Twelve of these make the winding of a 200 V servo motor, so 240,000 are needed a year. The drive's voltage calls for 20 turns round each tooth, carrying 17 A continuously and 42 A at peak, and a coil may lose 13 W at 115 °C. The former round the tooth is 17.6 mm wide and 58 mm long over its ends. Its winding space runs from 52.3 to 67.5 mm from the motor's axis, and cheeks stand 6.5 mm above its ends. Neighbouring teeth are 30° apart, and a needle winds in place, so 5 mm must stay free between two finished coils. Both wire ends must come out at the rear and pass through a 2 mm connection board that starts 8.5 mm behind the iron.

The wire should be as thick as the slot allows. Enamelled copper of 1.6 mm has 2.01 mm² of metal, and 20 turns take about 3.2 m. That gives 0.028 ohm cold and 17² × 0.028 × 1.37 = 11 W at 115 °C, within the 13 W.

The space is a wedge that narrows toward the axis. The first layer fills it with nine turns at 1.67 mm pitch, the second has seven and the third four, and these last lie at the wide outer end. Between neighbours 5.0 mm then stays free at the tightest place. One more turn at the inner end of the second or third layer would cut that to under 4.5 mm and stop the needle.

Three layers build up 5 mm, below the cheeks' edge. Both ends run straight back to 12 mm behind the iron. They stand 1.5 mm out of the board, enough to solder.

The model, in CadQuery:

```python
"""Coil."""

import cadquery as cq

sheet_t = 0.5
sheets = 108
stack_length = sheets * sheet_t
tooth_w = 15
slot_floor = 68.8
liner_t = 0.25
bobbin_wall = 1
bobbin_play = liner_t + 0.05
saddle_h = 2
wire_d, wire_pitch, coil_tail = 1.6, 1.67, 12
coil_layers = (range(8, -1, -1), range(1, 8), range(3, -1, -1))  # lanes, counted from the yoke; 5 mm stay free for the needle
bobbin_outer = slot_floor - bobbin_play
first_lane = bobbin_outer - bobbin_wall - wire_pitch / 2
saddle_half = tooth_w / 2 + bobbin_play + bobbin_wall


def coil_corners():
    """The wire's way round the tooth along +X, as (corner, bend radius); the stack's middle is z = 0."""
    corners = []
    for layer, lanes in enumerate(coil_layers):
        out = (layer + 0.5) * wire_pitch
        y, z, radius = saddle_half + out, stack_length / 2 + saddle_h + out, saddle_h + out
        for lane in lanes:
            x = first_lane - lane * wire_pitch
            if corners:
                corners += [((*corners[-1][0][:2], -z), corners[-1][1]), ((x, -y, -z), radius)]
            corners += [((x, -y, z), radius), ((x, y, z), radius)]
    end = -stack_length / 2 - coil_tail
    return [((*corners[0][0][:2], end), 0), *corners, ((*corners[-1][0][:2], end), 0)]


corners = [(cq.Vector(p), radius) for p, radius in coil_corners()]
way = []
here = corners[0][0]
for (before, _), (corner, radius), (after, _) in zip(corners, corners[1:], corners[2:]):
    into, onward = (corner - before).normalized(), (after - corner).normalized()
    bend = corner - into * radius
    way.append(cq.Edge.makeLine(here, bend))
    here = corner + onward * radius
    way.append(cq.Edge.makeTangentArc(bend, into, here))
way.append(cq.Edge.makeLine(here, corners[-1][0]))

coil = (
    cq.Workplane("XY", origin=corners[0][0].toTuple())
    .circle(wire_d / 2)
    .sweep(cq.Wire.assembleEdges(way), transition="transformed")
)

result = coil
```
